- Houses the gears that set a lathe's feeds and threads. 120 a year.
- Datum: x from the bed's left end, z from its flat ways, depth forward from the bed's vertical seat.
- Shaft axes, all 95 deep: upper z -73, lower z -157, control rod z -230.
- Ball bearings Ø42 x 12: upper axis from x 8, 202 and 226, with two shafts meeting end to end near x 220; lower axis from x 8, 442 and 466, with shafts meeting near x 460.
- At the right end, x 640, both axes have bronze bushes Ø48, 36 long.
- Ø16 rods from x 0: shift rail 158 deep, z -115, to x 620; oil wheels' axle 145 deep, z -217, to x 508.
- On the control rod: at x 0 a switch, held by two M6 screws; at x 640 a hub that swings 12° each way, with three spring balls, in neutral behind, above and in front of the axis; below the axis a Ø10 stop pin, fixed in the box. All four are 33 from the axis.
- Front: a 12 mm cover on a 0.5 mm gasket, flush with the headstock's 6° slope, which is 202 deep at z 0 and deeper below.
- Bed: M12 threads at (260, -25), (585, -25), (60, -275), (570, -275); dowels Ø10 at (60, -50), (520, -60).
- Room: z -323 to 7.
- Torque at the leadscrew up to 60 N m; 6 l of oil, which covers the lower bolts. Gears go in from the front.

Two rows of bearings must line up and the box must hold oil, so I choose an iron casting, stress-relieved and line-bored from the ends.

It is 640 mm long, with three rooms cored from the open front. The walls between them are 40 mm thick, because each takes two 12 mm bearings, 12 mm apart, where one shaft stops and the next begins. The right wall is 36 mm, the length of the bronze bushes. A 14 mm back wall lies on the bed.

An opening low in each cross wall keeps the oil at one level. A second opening lets part of a shift fork pass between two rooms.

The bolts sit inside the rooms, on spot faces in the back wall. The lower two are under oil, so the seat has O-ring recesses round their holes, 20.5 mm across and 1.6 deep. The dowels are above the oil.

The front joint slopes by 6°.

CAD program (FreeCAD, mm):

```python
"""Feed box. The bed's vertical seat lies at y = -180, and forward is -y."""

import FreeCAD as App
import Part
from FreeCAD import Vector
from math import copysign, cos, radians, sin, tan

AXIS_Z, CENTRE_HEIGHT = 1200, 315
WAY_Z = AXIS_Z - CENTRE_HEIGHT
HEAD_LENGTH, HEAD_HALF, HEAD_TOP, HEAD_SLOPE = 640, 330, 1382, 6
BED_SIDE = 180
PITCH = {4: 0.7, 5: 0.8, 6: 1, 8: 1.25, 10: 1.5, 12: 1.75, 16: 2, 20: 2.5, 24: 3}
CORE = {4: 3.3, 5: 4.2, 6: 5, 8: 6.8, 10: 8.5, 12: 10.2, 16: 14, 20: 17.5, 24: 21}
CLEAR = {4: 4.5, 5: 5.5, 6: 6.6, 8: 9, 10: 11, 12: 13.5, 16: 17.5, 20: 22}
SEAT, DOWEL = 0.015, 0.02  # interference of a bearing's rings, and how far a dowel's hole is reamed under size
BALL_SEAT = 4
FILLET = 6
GASKET = 0.5
G_HALF = 20.96


def front(z):
    """The y of the head end's sloping front at the height z above the floor."""
    return -HEAD_HALF - (HEAD_TOP - z) * tan(radians(HEAD_SLOPE))


WAYS = {"X": Vector(1, 0, 0), "Y": Vector(0, 1, 0), "Z": Vector(0, 0, 1)}


def point(axis, at, place):
    """The point at a distance along the axis; place holds the other two coordinates."""
    u, v = place
    return {"X": Vector(at, u, v), "Y": Vector(u, at, v), "Z": Vector(u, v, at)}[axis]


def polar(radius, angle, centre=(0, 0)):
    return centre[0] + radius * cos(radians(angle)), centre[1] + radius * sin(radians(angle))


def circle_of(d, count, start=0, centre=(0, 0)):
    return [polar(d / 2, start + 360 * k / count, centre) for k in range(count)]


def grid(us, vs):
    return [(u, v) for u in us for v in vs]


def block(x0, x1, y0, y1, z0, z1, r=0, axis="Z"):
    """A block whose edges along the axis have the radius r."""
    box = Part.makeBox(x1 - x0, y1 - y0, z1 - z0, Vector(x0, y0, z0))
    if r:
        edges = [e for e in box.Edges if abs(e.tangentAt(e.FirstParameter).dot(WAYS[axis])) > 0.99]
        box = box.makeFillet(r, edges)
    return box


def cored(x0, x1, y0, y1, z0, z1, r):
    """A cast room, open to the front, with a fillet round its back wall."""
    room = block(x0, x1, y0, y1, z0, z1, r, "Y")
    return room.makeFillet(FILLET, [e for e in room.Edges if abs(e.CenterOfMass.y - y1) < 1e-4])


def holes(axis, a, b, d, places):
    way = WAYS[axis] * copysign(1, b - a)
    return [Part.makeCylinder(d / 2, abs(b - a), point(axis, a, place), way) for place in places]


def tapped(axis, face, to, size, places):
    """Blind threads from a face; the core hole runs three pitches further."""
    end = to + copysign(3 * PITCH[size], to - face)
    return holes(axis, face, to, size, places) + holes(axis, face, end, CORE[size], places)


SMALL_CAP_HOLES = circle_of(57, 4, 45)
SCREW_AXIS = (-275, -73)
ROD_AXIS = (-275, -157)
CONTROL_AXIS = (-275, -230)
FEED_TOP, FEED_BOTTOM, FEED_COVER = 5, -317, 12
FEED_BOLTS = [(260, -25), (585, -25), (60, -275), (570, -275)]
FEED_COVER_SCREWS = grid((13, 220, 460, 627), (-4, -308))
FEED_ROOMS = [(25, 200), (240, 440), (480, 604)]
FEED_DOWELS = [(60, -50), (520, -60)]
BOLT_SEAL = (20.5, 1.6)
OIL_AXIS = polar(78, 230, ROD_AXIS)
SWITCH_HOLES = grid((-24, 24), (0,))
CONTROL_SWING = 12
FEED_PLUGS = [(-340, -285), (-345, -32)]
LATCH_R = 33
LATCH_ANGLES = (0, 90, 180)
LATCH_STOP = 270
DOUBLER_RAIL = (-338, -115)


def around(centre, places):
    return [(centre[0] + u, centre[1] + v) for u, v in places]


def feed_face(z, behind=0):
    return front(WAY_Z + z) + behind, z


def feed_box_casting():
    joint = FEED_COVER + GASKET
    section = [feed_face(FEED_TOP, joint), feed_face(FEED_BOTTOM, joint), (-BED_SIDE, FEED_BOTTOM), (-BED_SIDE, FEED_TOP)]
    wire = Part.makePolygon([Vector(0, y, z) for y, z in [*section, section[0]]])
    casting = Part.Face(wire).extrude(Vector(HEAD_LENGTH, 0, 0))
    for x0, x1 in FEED_ROOMS:
        casting = casting.cut(cored(x0, x1, -440, -BED_SIDE - 14, FEED_BOTTOM + 18, FEED_TOP - 16, 8))
    casting = casting.cut(block(440, 480, -430, -343, -186, -134, r=8, axis="X"))  # window for the pitch fork's paddle
    return casting.cut(block(200, 480, -430, -370, -288, -258, r=8, axis="X"))  # oil way


cuts = holes("X", 0, 214, 42, [SCREW_AXIS])  # seats for 6004
cuts += holes("X", 0, 454, 42, [ROD_AXIS])
cuts += holes("X", 226, 604, 42 - SEAT, [SCREW_AXIS])
cuts += holes("X", 466, 604, 42 - SEAT, [ROD_AXIS])
cuts += holes("X", 200, 480, 34, [SCREW_AXIS, ROD_AXIS])
cuts += holes("X", 604, HEAD_LENGTH, 48, [SCREW_AXIS, ROD_AXIS])
cuts += holes("X", 0, HEAD_LENGTH, 20, [CONTROL_AXIS])
cuts += holes("X", 0, 7, 30, [CONTROL_AXIS])
cuts += holes("X", HEAD_LENGTH - 7, HEAD_LENGTH, 30, [CONTROL_AXIS])
cuts += holes("X", HEAD_LENGTH - 3, HEAD_LENGTH, BALL_SEAT, [polar(LATCH_R, angle + way * CONTROL_SWING, CONTROL_AXIS) for angle in LATCH_ANGLES for way in (-1, 0, 1)])
cuts += holes("X", HEAD_LENGTH - 16, HEAD_LENGTH, 10 - DOWEL, [polar(LATCH_R, LATCH_STOP, CONTROL_AXIS)])
cuts += holes("X", 0, 622, 16, [DOUBLER_RAIL])
cuts += holes("X", 0, FEED_ROOMS[2][0], 16, [OIL_AXIS])
cuts += tapped("X", 0, 14, 6, around(SCREW_AXIS, SMALL_CAP_HOLES) + around(ROD_AXIS, SMALL_CAP_HOLES) + around(CONTROL_AXIS, SWITCH_HOLES))
cuts += holes("Y", -BED_SIDE - 20, -BED_SIDE, CLEAR[12], FEED_BOLTS)
cuts += holes("Y", -BED_SIDE - 22, -BED_SIDE - 14, 26, FEED_BOLTS)
cuts += holes("Y", -BED_SIDE - BOLT_SEAL[1], -BED_SIDE, BOLT_SEAL[0], FEED_BOLTS[2:])
cuts += holes("Y", -BED_SIDE - 14, -BED_SIDE, 10, FEED_DOWELS)
for _, z in FEED_COVER_SCREWS[:2]:
    cuts += tapped("Y", -420, feed_face(z, 28)[0], 6, [q for q in FEED_COVER_SCREWS if q[1] == z])
cuts += tapped("Z", FEED_TOP, FEED_TOP - 20, 10, grid((220, 460), (-285,)))  # for lifting eyes
cuts += holes("X", 0, 36, G_HALF, FEED_PLUGS)

box = feed_box_casting()
for tool in cuts:
    box = box.cut(tool)

result = box.removeSplitter()
Part.show(result)
```
